A scraper hangs from two side brackets on a robot's trailing head. Each bracket is a pair of upright plates, 37.3 apart. Design the plate nearer the machine's middle.

Datum: centre of the 38.1 square aluminium cross tube, y forward, z up. The tube must run on to the other plate. Link pins of 12 mm sit at (-16, -160) and (-16, -76), and the actuator's 10 mm pin at (104, 250). The actuator's case, 44 wide, hangs below that pin: it starts 20 under it and swings back to y 66. A foot plate stands against the rear edge at y -66, from z -203 to -85. A stiffening web joins the pair at (14, 120), 130 tall. A moving carriage in the same plane comes back to y 44, up to z 30.

Per plate: 1.1 kN rearward on the lower link pin, 0.65 kN forward on the upper, 0.7 kN upright at the actuator, and a 50 Hz shake of about 100 N. Keep it light; it overhangs. 400 a year.

The plate ties three pins, a tube and a foot together in one plane, so it is a laser-cut profile. 5052-H32, 6.35 thick, is light and welds to the aluminium tube.

A 38.4 mm square window lets the tube through and allows a weld all round it. The plate is about 88 wide there. Below the window the link forces give 118 N m, only 14 MPa; the width is for stiffness against the shake.

Toward the actuator pin the plate narrows to an arm about 39 deep. Stress there peaks at the bend into the arm, where the plate is 39 wide: 700 N × 70 mm / 1,630 mm³ is 30 MPa. The curve of the 18 mm blend inside the bend raises that to about 47 MPa, a quarter of the sheet's yield strength of 193. Blends of up to 60 mm radius avoid notches where the shake could start a crack.

The front edge stays at y 38 or less beside the carriage, which leaves 6 mm. The rear edge is straight at y -66 for the foot plate. Pin bores are reamed with the opposite plate after welding.

CAD program (OpenSCAD, mm):

```openscad
// Inner cheek, in the machine's coordinates: the cross tube's centre, the brief's datum, is at y -870, z 410.

$fn = 192;

T6 = 6.35;
TOWER_Y = -870;
TUBE = 38.1;
TUBE_Z = 410;
HEIGHT_PIN = [-766, 660];
LINK_Y = -886;
LINKS_Z = [250, 334];
FOOT_PLATE_Y = -936;

y = HEIGHT_PIN[0];
z = HEIGHT_PIN[1];
half = TUBE / 2 + 0.15;

function spot(corner) = [corner[0], corner[1]];
function unit(v) = v / norm(v);

// The arc of radius r at corner p, tangent to the sides that leave it along a and b.
function arc(p, a, b, r) =
    let (
        half_angle = acos(a * b) / 2,
        reach = r / tan(half_angle),
        centre = p + unit(a + b) * r / sin(half_angle),
        from = p + a * reach - centre,
        to = p + b * reach - centre,
        start = atan2(from[1], from[0]),
        turn = atan2(cross(from, to), from * to),
        steps = ceil($fn * abs(turn) / 360)
    )
    [for (i = [0 : steps]) centre + r * [cos(start + turn * i / steps), sin(start + turn * i / steps)]];

// A profile through corners [u, v, radius].
module outline(corners) {
    n = len(corners);
    polygon([
        for (k = [0 : n - 1])
            let (
                p = spot(corners[k]),
                a = unit(spot(corners[(k + n - 1) % n]) - p),
                b = unit(spot(corners[(k + 1) % n]) - p)
            )
            each arc(p, a, b, corners[k][2])
    ]);
}

module holes(d, centres) {
    for (c = centres)
        translate(c)
            circle(d = d);
}

// The profile is drawn in (y, z) and extruded along x.
rotate([90, 0, 90])
    linear_extrude(height = T6, center = true)
        difference() {
            outline([
                [y + 13, z - 13, 12], [y + 13, z + 12, 12], [-836, 691, 14], [-921, 502, 40],
                [-921, 372, 20], [FOOT_PLATE_Y, 350, 10], [FOOT_PLATE_Y, 226, 6],
                [-868, 226, 16], [-832, 373, 60], [-834, 575, 60], [-815, z - 13, 18]
            ]);
            holes(10, [HEIGHT_PIN]);
            holes(12, [for (link_z = LINKS_Z) [LINK_Y, link_z]]);
            translate([TOWER_Y, TUBE_Z])
                square(2 * half, center = true);
        }
```
